- Sits hidden inside a hollow ball and joins its two halves at the equator.
- Datum: the ball's centre. The halves are brass shells, 76 mm outside with a 0.91 mm wall, that meet edge to edge with no lap of their own.
- It must bring the two edges level, so that the seam can be polished away, and hold them when the ball is pushed with 50 N.
- The shells are spun, so their inside size varies a little.
- An 8 mm tube runs through the ball from pole to pole.
- 200 a year, with simple formers only.

Two 0.91 mm edges give almost no area to solder, so the joint needs a lap behind it. A flat strip of the same 0.91 mm C260 brass, rolled into a hoop, gives one and solders like the shells.

- **Width:** 6 mm, which puts 3 mm behind each shell.
- **Diameter:** 73.9 mm outside. The shells curve inward away from the equator, so the hoop comes closest at its two rims, with 0.025 mm of clearance. The gap opens to about 0.15 mm at the seam, and solder fills it. The rims line up the shells.
- **Open seam:** a 2 mm gap in the hoop lets it be eased in or out to suit each pair of shells.

The part in CadQuery (millimetres):

```python
"""Ball strap."""

from math import sqrt
import cadquery as cq

JOINT_GAP = 0.1  # for braze and solder
BALL_D = 76
SHELL_T = 0.91  # two shells of 20 gauge sheet, their soldered seam polished out
STRAP_W, STRAP_SEAM = 6, 2  # laps the equator from inside
SHELL_R = BALL_D / 2 - SHELL_T
STRAP_R = sqrt(SHELL_R**2 - (STRAP_W / 2) ** 2) - JOINT_GAP / 4

strap = (
    cq.Workplane("XY")
    .circle(STRAP_R)
    .circle(STRAP_R - SHELL_T)
    .extrude(STRAP_W / 2, both=True)
    .cut(cq.Workplane("XY").box(BALL_D, STRAP_SEAM, 2 * STRAP_W, centered=(False, True, True)))
)

result = strap
```
